Owners will haul a pool robot out by its cable, with 300 N, and the plug must not feel it. Design one half of the grip; the same piece is used on both sides of the cable, so each takes 150 N.

Datum: the cable's axis, with z 0 at the tops of two posts. The posts stand 33 mm to either side, with pilot holes for 4.2 screws. The cable is 12 mm across, with a soft jacket, and rises along z. A spiral wire guard, 12.5 mm inside and 15.3 outside, of 1.4 mm wire, begins on the cable at z 8.2; its first turn must be held too. The plug below ends at z -1.3 and the cover's floor lies at z 14.2. The top should close a 17.5 mm wide slot in that floor from below. Always under water. 40,000 a year.

Stiffness in water matters, so this is a glass-filled PBT moulding, parted at the jaw's face.

The jaw is a half round with two teeth that bite 0.5 mm into the jacket. Above them a wider seat squeezes the guard's first turn by 0.2 mm.

Each half has one boss and one clearance hole, 14 mm to either side of the cable, so two alike pieces screw together. Under 300 N the joint wants to open at its top: 150 N x 27 mm, from jacket to post, over a 7 mm lever, shared by two 3.5 screws, is about 290 N each.

A foot, 15.4 mm wide and 3.6 thick, reaches out to the post. Two ribs on it, 2.8 mm thick, are tallest at the jaw, where the bending stress is about 15 MPa. The screw's slot is open at the end, so the mould, which opens along the foot, needs no slide for it. The halves close on the cable before the foot is fixed. A flat top deck covers the slot above.

CAD program (CadQuery, mm):

```python
"""Cable clamp. One of two halves, about the cable's axis. They bite the jacket and hold the bend guard's first turn, and their feet take a pull on
the cable past plug and socket; their tops close the cable's notch from below. The posts' tops, z 0 in the brief, lie at z 167.3 here."""

import math
import cadquery as cq

draft = 1
pin_draft = 0.55
boss_d = {2.9: 6.2, 3.5: 7.2, 4.2: 8.4}  # by the size of the thread-forming screw
pilot_d = {2.9: 2.3, 3.5: 2.8, 4.2: 3.3}
clear_d = {2.9: 3.2, 3.5: 3.9, 4.2: 4.6}
clamp_z, clamp_foot_y, clamp_screw_x, clamp_plate_t, clamp_foot_t, clamp_bite = (167, 181.3), 33, 14, 3.5, 3.6, 0.5
cable_d = 12
guard_wire = 1.4
guard_squeeze = 0.2  # the clamp closes the first turn so far toward the jacket
guard_z = 175.5


def slope(degrees):
    return math.tan(math.radians(degrees))


def along_y(w, z0, z1, length, x=0):
    """A block from y 0, w wide and from z0 to z1 there, that narrows by the pin draft toward its end."""
    step = length * slope(pin_draft)
    return (
        cq.Workplane("XZ", origin=(x, 0, (z0 + z1) / 2))
        .rect(w, z1 - z0)
        .workplane(offset=-length)
        .rect(w - 2 * step, z1 - z0 - 2 * step)
        .loft(ruled=True)
    )


def rod(d, length, taper, x, z):
    """A round pin along y, d across at y 0, that narrows by its taper toward its end."""
    return cq.Workplane(
        obj=cq.Solid.makeCone(d / 2, d / 2 - length * slope(taper), length, cq.Vector(x, 0, z), cq.Vector(0, 1, 0))
    )


guard_coil_r = cable_d / 2 + 0.27 + guard_wire / 2

(low, high), end = clamp_z, clamp_foot_y + 6
mid, half, guard_seat = (low + high) / 2, clamp_screw_x + 4.6, guard_coil_r + guard_wire / 2 - guard_squeeze

clamp = (
    cq.Workplane("XY", origin=(0, 0, low))
    .circle(guard_seat + 2.5)
    .extrude(high - low)
    .intersect(along_y(2 * half, low, high, 14))
    .union(along_y(2 * half, low, high, clamp_plate_t))
    .union(along_y(2 * half, high - 2.2, high, 13))
    .union(along_y(15.4, low, low + clamp_foot_t, end))
)

rib_side = (
    cq.Workplane("YZ")
    .polyline([(0, low), (end, low), (end, low + 6), (13, high - 1), (0, high - 1)])
    .close()
    .extrude(half, both=True)
)
for x in (-6.3, 6.3):
    clamp = clamp.union(along_y(2.8, low, high, end, x).intersect(rib_side))

clamp = clamp.union(rod(boss_d[3.5], 11, draft, clamp_screw_x, mid))

r = cable_d / 2
teeth = [
    p
    for z in (low + 1.8, low + 4.8)
    for p in ((r, z - 1), (r - clamp_bite, z - 0.3), (r - clamp_bite, z + 0.3), (r, z + 1))
]
bore = (
    cq.Workplane("XZ")
    .polyline([
        (0, low - 1),
        (r, low - 1),
        *teeth,
        (r, guard_z - guard_wire / 2),
        (guard_seat, guard_z - guard_wire / 2),
        (guard_seat, high + 1),
        (0, high + 1),
    ])
    .close()
    .revolve(360, (0, 0, 0), (0, 1, 0))
)
clamp = (
    clamp.cut(bore)
    .cut(rod(pilot_d[3.5], 12, pin_draft, clamp_screw_x, mid))
    .cut(rod(clear_d[3.5], clamp_plate_t, pin_draft, -clamp_screw_x, mid))
)

slot_r = clear_d[4.2] / 2
foot_slot = (
    cq.Workplane("XY", origin=(0, 0, low))
    .moveTo(-slot_r, clamp_foot_y)
    .threePointArc((0, clamp_foot_y - slot_r), (slot_r, clamp_foot_y))
    .lineTo(slot_r + 0.1, end)
    .lineTo(-slot_r - 0.1, end)
    .close()
    .extrude(clamp_foot_t)
)

result = clamp.cut(foot_slot)
```
